Each front corner of the truck has a heavy scanner guard, screwed sideways to a steel fender band. We want a second hold on it, so that a knock on its outer end doesn't work the side screws loose.

Take the band's outer face and lower edge as datum. The band is 90 mm high. The guard has a flat land facing forward, 36 mm wide from the band's face and 38 mm high from its lower edge. In the land are two M6 threads, 20.4 mm from the band's face, 10 and 28 mm up, 12 mm deep. The band's side stays flat for 8.5 mm ahead of the land, then bends away.

Load: up to 2.2 kN pulling the guard rearward. 800 a year, indoors.

A flat tab on the band, standing in front of the guard's land, holds it with two screws from ahead. It is laser-cut from S235 and welded to the band before coating.

The pull acts 20.4 mm from the weld, so the root sees 45 N m. I make the tab 56 mm high, taller than the guard, to get a longer root: 45 N m over 56 × 6.35²/6 is about 120 MPa. The 6.35 mm plate also stays on the flat part of the band's side.

The guard's square corner fills the angle behind the tab, and a bead there would hold the guard off. So the weld is a 5 mm fillet along the whole front, and behind the tab only from 42 mm up, above the guard. With the tab's rear edge bearing on the band, the front fillet alone takes 45 N m / 6.35 mm = 7.1 kN, about 36 MPa over its throat of 3.5 × 56 mm.

It is 34 mm wide, 2 mm short of the land's edge. The holes are 7.6 mm for M6, because a welded tab never ends up exactly where the threads are. An M6 × 16 screw still gets 9.6 mm of thread. The two outer corners are rounded to 4 mm.

CAD program (OpenSCAD, mm):

```openscad
// Band tab. X points outward from the truck's middle and Y up from the floor; the band's outer face is at X = 187.575 and its lower edge at Y = 32.

$fn = 96;

SIDES = [-1, 1];
T6 = 6.35;
T10 = 9.53;
T19 = 19.05;
T38 = 38.1;
SHIM = 1.52; // shims between folded and welded pieces are cut in 0.76, 1.52 and 2.28, and chosen to fill the gap
CLEAR_M6 = 6.6;
POST_Y = 167;
BAND_Y = POST_Y + T19 / 2 + SHIM;
BAND_Z = 32;
BAND_TAB = [34, 56];
BAND_TAB_SCREWS = [for (s = SIDES) [208, BAND_Z + T38 / 2 + 9 * s]];
CORNER_R = 4;

// Holes in the open sketch.
module circles(points, d) {
    for (p = points)
        translate(p) circle(d = d);
}

// Rectangle with its two outer corners rounded.
module tab(size, r) {
    hull() {
        square([size.x - r, size.y]);
        for (y = [r, size.y - r])
            translate([size.x - r, y]) circle(r);
    }
}

linear_extrude(height = T6)
    difference() {
        translate([BAND_Y + T10, BAND_Z]) tab(BAND_TAB, CORNER_R);
        circles(BAND_TAB_SCREWS, CLEAR_M6 + 1);
    }
```
